Sixty a year are needed of the roof and side skin that covers the lift of a mine inspection robot. From the axis of the lift's mast, where it passes the lift's top plate (x across, y aft, z up from the plate's upper face), it rests on that plate at four M5 threads at x ±55, y ±45, lets a 116 mm guide ring through the centre, carries a flat contact mat of 120 to 216 mm diameter whose 8 mm lead goes down at x -40, y 85, and laps outside the body's side walls, which end at z -168 with their outer faces at x ±321.5. End panels join it at y ±120 as far as x ±270, and corner panels run on from there to y ±96 at x ±326; warm air must escape from the space below, where the lift and its motor have their own case against drips. That case is open at the top and closes on this roof's underside with a foam strip, whose outer edge runs from x -121.4 to 107.4 and from y -119.4 to 68.4.

One sheet can form the roof, both shoulders and both skirts, so no seam crosses the top where water drips. It is 1.5 mm DC01, laser-cut, bent four times and powder coated after the panels are welded on.

The skirts stand at x ±326 inside and reach down to z -189, so they lap the side walls by 21 mm with 4.5 mm of room. The ends of the blank are cut to the panels' line, 240 mm deep over the roof and tapering to 192 at the skirts.

The centre hole is 118 mm, 1 mm clear of the guide ring all round. The four 6 mm screw holes leave some play for M5. Two round grilles of 4 mm holes let the air out. They lie at x ±174, outside the mat and 1.1 mm clear of the case's foam strip, and their last holes end 3 mm before the roof's 24 mm bend, so bending doesn't distort them.

CAD program (FreeCAD, mm):

```python
"""Hood wrap. Here z counts from the ground: the upper face of the lift's top plate, the brief's z 0, is at 716."""

import math
import FreeCAD as App
import Part
from FreeCAD import Vector

SHEET = 1.5
HOOD_X, HOOD_Y, HOOD_SKIRT, HOOD_KNEE, HOOD_TOP_X, HOOD_TOP, HOOD_R = 326, 96, 527, 580, 242, 716, 24
FACE_Y = 120
BROW_X = 172
BROW_Y = 162
GRILLE_AT, GRILLE_D = (174, -55), 108
GUIDE_FLANGE_D = 116
HOOD_SCREW = (55, 45)
MAT_LEAD = (-40, 85)
SIGNS = (1, -1)


def corners(x, y):
    return [(a * x, b * y) for a in SIGNS for b in SIGNS]


def discs(points, diameter):
    return [Part.Face(Part.Wire(Part.makeCircle(diameter / 2, Vector(*p, 0)))) for p in points]


def pierce(solid, height, faces, reach=SHEET + 0.5):
    """Cuts faces through the sheet that lies at a height."""
    return solid.cut([f.translated(Vector(0, 0, height - reach)).extrude(Vector(0, 0, 2 * reach)) for f in faces])


def strip(start, end, half_start, half_end):
    """A flat face from start to end, as wide to either side of the XZ plane as the halves say."""
    points = [start - Vector(0, half_start, 0), end - Vector(0, half_end, 0),
              end + Vector(0, half_end, 0), start + Vector(0, half_start, 0)]
    return Part.Face(Part.makePolygon(points + points[:1]))


def between(x, *points):
    """The value at x on straight lines through (x, value) points; level beyond their ends."""
    for (x0, v0), (x1, v1) in zip(points, points[1:]):
        if x <= x1:
            return v0 + (v1 - v0) * max(x - x0, 0) / (x1 - x0)
    return points[-1][1]


def cheek_x(y):
    return between(abs(y), (HOOD_Y, HOOD_X), (BROW_Y, BROW_X))


CHEEK_TIP = cheek_x(FACE_Y), between(cheek_x(FACE_Y), (HOOD_TOP_X, HOOD_TOP), (HOOD_X, HOOD_KNEE))

# The +x cheek: its way up, its outward normal, and its lean from the vertical
up = Vector(HOOD_TOP_X - HOOD_X, 0, HOOD_TOP - HOOD_KNEE).normalize()
out = Vector(up.z, 0, -up.x)
lean = math.atan2(out.z, out.x)
tip = Vector(CHEEK_TIP[0], 0, CHEEK_TIP[1])

# Where the flats end at the two bends; the path runs along the inner skin
knee_back = SHEET * math.tan(lean / 2)
knee_start = Vector(HOOD_X, 0, HOOD_KNEE - knee_back)
knee_end = Vector(HOOD_X, 0, HOOD_KNEE) + up * knee_back
knee_centre = knee_start - Vector(SHEET, 0, 0)
top_back = HOOD_R * math.tan((math.pi / 2 - lean) / 2)
top_start = Vector(HOOD_TOP_X, 0, HOOD_TOP) - up * top_back
top_end = Vector(HOOD_TOP_X - top_back, 0, HOOD_TOP)
top_centre = top_end - Vector(0, 0, HOOD_R)

side = [
    strip(Vector(HOOD_X, 0, HOOD_SKIRT), knee_start, HOOD_Y, HOOD_Y).extrude(Vector(SHEET, 0, 0)),
    strip(knee_start, knee_start + Vector(SHEET, 0, 0), HOOD_Y, HOOD_Y).revolve(
        knee_centre, Vector(0, -1, 0), math.degrees(lean)),
    strip(knee_end, tip, HOOD_Y, FACE_Y).extrude(out * SHEET),
    strip(tip, top_start, FACE_Y, FACE_Y).extrude(out * SHEET),
    strip(top_start, top_start + out * SHEET, FACE_Y, FACE_Y).revolve(
        top_centre, Vector(0, -1, 0), 90 - math.degrees(lean)),
]
other_side = [s.mirror(Vector(0, 0, 0), Vector(1, 0, 0)) for s in side]
top = strip(Vector(-top_end.x, 0, HOOD_TOP), top_end, FACE_Y, FACE_Y).extrude(Vector(0, 0, SHEET))
hood = top.multiFuse(side + other_side).removeSplitter()

grille = [p for p in [(9 * (i + j % 2 / 2), 7.8 * j) for i in range(-7, 8) for j in range(-7, 8)] if math.hypot(*p) < GRILLE_D / 2 - 2]
hood = pierce(hood, HOOD_TOP, [*discs([(0, 0)], GUIDE_FLANGE_D + 2), *discs(corners(*HOOD_SCREW), 6), *discs([MAT_LEAD], 9),
                               *discs([(s * GRILLE_AT[0] + x, GRILLE_AT[1] + y) for s in SIGNS for x, y in grille], 4)])

result = hood
Part.show(result)
```
